Thirty magnets turn round a motor's core. They need a ring behind them that carries their flux from one to the next and passes their torque to an aluminium drum.

Requirements, with heights from the middle of the drum's seat:

- Drum: bore 113.0 mm from -14.4 to +14.4, then a shoulder with a 111 mm bore at +14.4. The ring enters from the negative end, through a 114 mm mouth, and is pressed in cold.
- Magnets: 28 mm long, 10.58 mm wide, 2.75 mm thick. Their flat faces lie 50.5 mm from the axis and their backs are ground to a radius of 53.25 mm. They are slid in from the negative end and glued, and must all stop at one height.
- The core inside is 100 mm across.
- Peak torque 18 N m; drum and ring reach 80 °C.
- 20,000 a year.

The ring has to conduct flux, so it is plain S235, turned from tube with both diameters in one chucking.

Outside it is 113.1 mm, 0.1 mm tight in the drum. Aluminium grows faster than steel: over 60 K the fit loses 11e-6 × 113 × 60 = 0.07 mm. With only 0.03 mm left I don't trust friction with the torque. The end that goes in last therefore gets a straight knurl, drawn plain here.

The bore is 106.6 mm, which leaves 0.05 mm for glue. The wall is 3.25 mm. Half a magnet's width at about 1 T gives 1.6 T in it, short of saturation.

At the far end a lip 0.8 mm thick narrows the bore to 105 mm. It stops every magnet at the same height and stays 2.5 mm away from the core. The other edges have 0.5 mm chamfers to lead ring and magnets in.

The model, in FreeCAD:

```python
"""Back iron. The end at -z, which goes in last, has a straight knurl; it is drawn plain."""

import FreeCAD as App
import Part
from FreeCAD import Vector

SHELL_BORE = 113
LEAD_IN = 0.5
SHEET_T = 0.5
SHEETS = 56
CORE_L = SHEETS * SHEET_T
IRON_BORE = 106.6
IRON_LIP_BORE, IRON_LIP_T = 105, 0.8  # the magnets' stop
IRON_L = CORE_L + IRON_LIP_T
IRON_PRESS = 0.1  # 0.03 is left at 80 C, so a knurl takes the torque

base = Vector(0, 0, -IRON_L / 2)
ring = Part.makeCylinder((SHELL_BORE + IRON_PRESS) / 2, IRON_L, base)
ring = ring.cut(Part.makeCylinder(IRON_BORE / 2, CORE_L, base))
rims = [e for e in ring.Edges if abs(abs(e.CenterOfMass.z) - IRON_L / 2) < 1e-4]
ring = ring.makeChamfer(LEAD_IN, rims)
ring = ring.cut(Part.makeCylinder(IRON_LIP_BORE / 2, IRON_L, base))

result = ring
Part.show(result)
```
